On top of each cylinder of a grab, a short rigid line joins the holding valve to the rod-side port. The valve must hold the load if a hose fails, so this line may not be a hose.

The two fittings face each other on one axis. The one at the port is an elbow with a swivel nut, which comes off its stud, so the line is joined to both fittings before they go on the cylinder. Both are 15L ends to DIN 2353, with sockets for a 15 mm outside diameter, 7 deep. Their mouths are 39 apart, but the ports are welded on and that gap varies a little from cylinder to cylinder.

The oil is at 250 bar and flows at about 15 l/min. The line rides on the cylinder in rain and dust. Fifty a year are needed.

Fifty-three millimetres of straight tube do the job: the 39 between the mouths and 7 in each socket. Each piece is trimmed to its own cylinder, which takes care of the welded ports.

The fittings set the outside at 15. I choose a wall of 2 in mild steel S235. The wall is thick for its bore, so at 250 bar the hoop stress peaks there at 25 × (15² + 11²) / (15² − 11²) = 83 MPa, 35% of yield. The 11 bore passes 15 l/min at 2.6 m/s, so little pressure is lost.

The tube is sawn square and left plain, since the fittings' cutting rings bite into its outside and need no thread or flare. Zinc plating keeps the rain off.

CAD program (CadQuery, mm):

```python
"""Long pipe."""

import cadquery as cq

PORTS = (105, 398)
PIPE_D = 15
PIPE_WALL = 2
UNION_STUB = 11
PIPE_SOCKET = 7
ELBOW_LEG = 17
ADAPTER_L = 22
VALVE_AT = 232
VALVE_L = 80
VALVE_HEX = 26
VALVE_END = VALVE_L / 2 + VALVE_HEX + UNION_STUB
LONG_PIPE = (VALVE_AT + VALVE_END + ADAPTER_L - PIPE_SOCKET, PORTS[1] - ELBOW_LEG - UNION_STUB + PIPE_SOCKET)  # trimmed to the welded ports

d = PIPE_D
wall = PIPE_WALL
length = LONG_PIPE[1] - LONG_PIPE[0]

tube = (
    cq.Workplane("YZ")
    .workplane(offset=-length / 2)
    .circle(d / 2)
    .circle(d / 2 - wall)
    .extrude(length)
)

result = tube
```
